- Protects a fingertip where a pulling tendon turns round it in a soft glove.
- Datum: the centre of the fingertip's round end, x toward the tip, mm.
- Finger: 7.5 radius, in a fabric sleeve 1 thick.
- Tendon: runs in a PTFE tube 1.6 across, up one flank, round the tip and down the other, in one plane through the axis. 100 N in each strand.
- The tube's centre line may lie up to 11.5 from the datum.
- A webbing thimble covers the part from x −7 to 0.5 and is sewn to it.
- The finger's last joint must bend freely; keep ahead of x −6.
- Worn on skin-warm fabric, indoors.
- 40 a year.

The two strands press on the tip with 200 N. A bare tube 1.6 mm wide at about 9.3 mm radius would bear 100 / (9.3 × 1.6) = 6.7 MPa. A stiff dome spreads it over the finger's 177 mm², 1.1 MPa. That is still high, so full pull has to stay brief.

The dome fits the sleeve at 8.5 mm radius and is 0.95 mm thick. A rib 3.6 mm wide follows the tube's path; its half-round groove beds the tube at 10.3 mm radius and keeps it from sliding off sideways. The skirt ends at x −3.2, well ahead of the joint.

Four 1.6 mm holes, set at 45° to the rib, take the stitches to the thimble.

Dome, rib and curved groove in one small piece suit filament printing, in PETG for its toughness. It stands on its skirt with the tip upward, on a brim and with support inside.

The part in OpenSCAD (millimetres):

```openscad
// Tip cap. A dome over the sleeve's end, with a grooved rib that beds the tip tube.

$fn = 96;
eps = 0.01;

SIDES = [-1, 1];
TUBE_D = 1.6;
CLOTH = 1;
FINGER_R = [9.5, 8.5, 7.5];
CAP_T = 1;  // a stiff cap under the tip tube spreads its 200 N to 1.1 MPa on the skin
CAP_SKIRT = 3.2;
CAP_RIB_W = 3.6;
LAP_GAP = 0.05;
SEW_HOLE = 1.6;

TIP_R = FINGER_R[2] + CLOTH;
CAP_R = TIP_R + CAP_T;
TIP_TUBE_R = CAP_R + TUBE_D / 2;

// A half disc on a straight skirt, its tip along +y
module arch(r, skirt) {
    intersection() {
        circle(r);
        translate([-r, 0]) square([2 * r, r]);
    }
    translate([-r, -skirt]) square([2 * r, skirt]);
}

module dome(r, skirt) {
    rotate_extrude()
        intersection() {
            arch(r, skirt);
            translate([0, -skirt]) square([r, skirt + r]);
        }
}

module tip_tube() {
    rotate([90, 0, 0])
        rotate_extrude(angle = 180)
            translate([TIP_TUBE_R, 0]) circle(d = TUBE_D);
    for (side = SIDES)
        translate([side * TIP_TUBE_R, 0, -CAP_SKIRT - eps])
            cylinder(d = TUBE_D, h = CAP_SKIRT + 2 * eps);
}

module rib() {
    difference() {
        rotate([90, 0, 0])
            linear_extrude(CAP_RIB_W, center = true)
                arch(TIP_TUBE_R, CAP_SKIRT);
        tip_tube();
    }
}

difference() {
    // the dome's tip points along +x
    rotate([0, 90, 0])
        difference() {
            union() {
                rib();
                dome(CAP_R - LAP_GAP, CAP_SKIRT);
            }
            dome(TIP_R, CAP_SKIRT + eps);
        }
    for (side = SIDES)
        translate([-SEW_HOLE / 2, 0, 0])
            rotate([side * 45, 0, 0])
                cylinder(d = SEW_HOLE, h = 2 * TIP_TUBE_R, center = true);
}
```
